In an air-driven bellows pump, one rod links the drive plate on the bellows to the air piston. It slides through a sealed bush between two air chambers. We build 300 pumps a year with one each.

Positions are from the floor of the drive plate's recess:
- Drive plate: recess 20 mm across and 2 mm deep. One M8 screw enters the rod by 12 mm.
- Bush: 20 mm bore. Its O-ring is about 19 mm inside and is pushed on from the piston end.
- Piston: hub from 63 to 71 mm, 12 mm bore. A small O-ring lies in a counterbore in its front, 16 mm across and 1.2 mm deep, and must be closed in. Behind the hub come a 2 mm washer and an M10 nut 8.4 mm high.
- The nut is tightened with only the piston end in reach.
- The cover limits the length to 83.5 mm.
- Greatest pull, at the front stop: 0.4 MPa x 8,513 mm² = 3.4 kN.
- 26 million strokes a year in dry air; acid if the bellows cracks.

The distance between drive plate and piston sets the pump's stroke, so the piston sits against a turned shoulder, 63 mm from the front end, and needs no adjusting. Stainless 316 is chosen because a cracked bellows would let acid reach the rod.

The sliding length is 19.92 mm in diameter, 0.08 mm under the bush. Toward the shoulder it tapers to 18.8 mm over 1.5 mm, which lets it enter the 19 mm seal without cutting it. The remaining shoulder still covers the 16 mm counterbore and shuts in the small O-ring.

An 11.96 mm pin centres the piston. It ends 1 mm inside the hub, so the nut clamps the hub and not the pin.

The M10 thread begins with a relief 8 mm in diameter, the smallest section that bears the whole pull. The air's pull alone gives 3,400 / 50.3 = 68 MPa there.

A 5 mm hexagon socket in the rear end holds the rod while the nut is turned. The front has an M8 thread 15 mm deep.

The part in OpenSCAD (millimetres):

```openscad
// Shaft.

$fn = 96;
eps = 0.01;

FLANGE_X = 167;
STROKE = 27;  // from stop to stop; the sensors switch about 2 short of each
DISC_T = 6;
SHAFT_SINK = 2;
DISC_X = FLANGE_X - STROKE / 2 - DISC_T;
FLOOR_Z = 10;
SHAFT_D = 20;
SHAFT_PLAY = 0.08;
PIN_D = 12;
SHAFT_M = 10;
SHAFT_KEY = 5;
SHAFT_TAP = [15, 19];  // thread, depth
SHAFT_OUT = 3.5;
PISTON_L = 40;
WEB_Z = 24;
WEB_T = 8;
PISTON_X = FLANGE_X + FLOOR_Z + STROKE / 2;
SHAFT_X = DISC_X + DISC_T - SHAFT_SINK;
SHOULDER_Z = PISTON_X + WEB_Z - SHAFT_X;
PIN_Z = SHOULDER_Z + WEB_T - 1;
SHAFT_L = PISTON_X + PISTON_L + SHAFT_OUT - SHAFT_X;
SHAFT_RELIEF = [SHAFT_M - 2, PIN_Z, PIN_Z + 2.5];  // diameter, from, to
SHAFT_OUTSIDE = [
    [SHAFT_D - 1, 0],
    [SHAFT_D - SHAFT_PLAY, 0.5],
    [SHAFT_D - SHAFT_PLAY, SHOULDER_Z - 1.5],
    [SHAFT_D - 1.2, SHOULDER_Z],
    [PIN_D - 0.04, SHOULDER_Z],
    [PIN_D - 0.04, PIN_Z],
    [SHAFT_RELIEF[0], SHAFT_RELIEF[1]],
    [SHAFT_RELIEF[0], SHAFT_RELIEF[2]],
    [SHAFT_M, SHAFT_RELIEF[2]],
    [SHAFT_M, SHAFT_L - 1],
    [SHAFT_M - 2, SHAFT_L]
];
CORE = 6.8;  // of M8

// Revolves an outline of [diameter, z] points, closed along the axis.
module turned(outside) {
    rotate_extrude()
        polygon(concat(
            [[0, outside[0][1]]],
            [for (p = outside) [p[0] / 2, p[1]]],
            [[0, outside[len(outside) - 1][1]]]
        ));
}

// A blind hole toward -z, with the drill's point.
module drilled(d, depth) {
    turned([[0, -depth - 0.3 * d], [d, -depth], [d, eps]]);
}

module tapped(m, thread, depth, core) {
    drilled(core, depth);
    translate([0, 0, -thread])
        cylinder(d = m, h = thread + 1);
}

difference() {
    turned(SHAFT_OUTSIDE);

    rotate([180, 0, 0])
        tapped(8, SHAFT_TAP[0], SHAFT_TAP[1], CORE);

    translate([0, 0, SHAFT_L])
        drilled(SHAFT_KEY, SHAFT_KEY + 1);

    // a hex key holds the shaft while an offset ring spanner turns the nut
    translate([0, 0, SHAFT_L - SHAFT_KEY])
        cylinder(r = (SHAFT_KEY / 2 + 0.02) / cos(30), h = SHAFT_KEY + 1, $fn = 6);
}
```
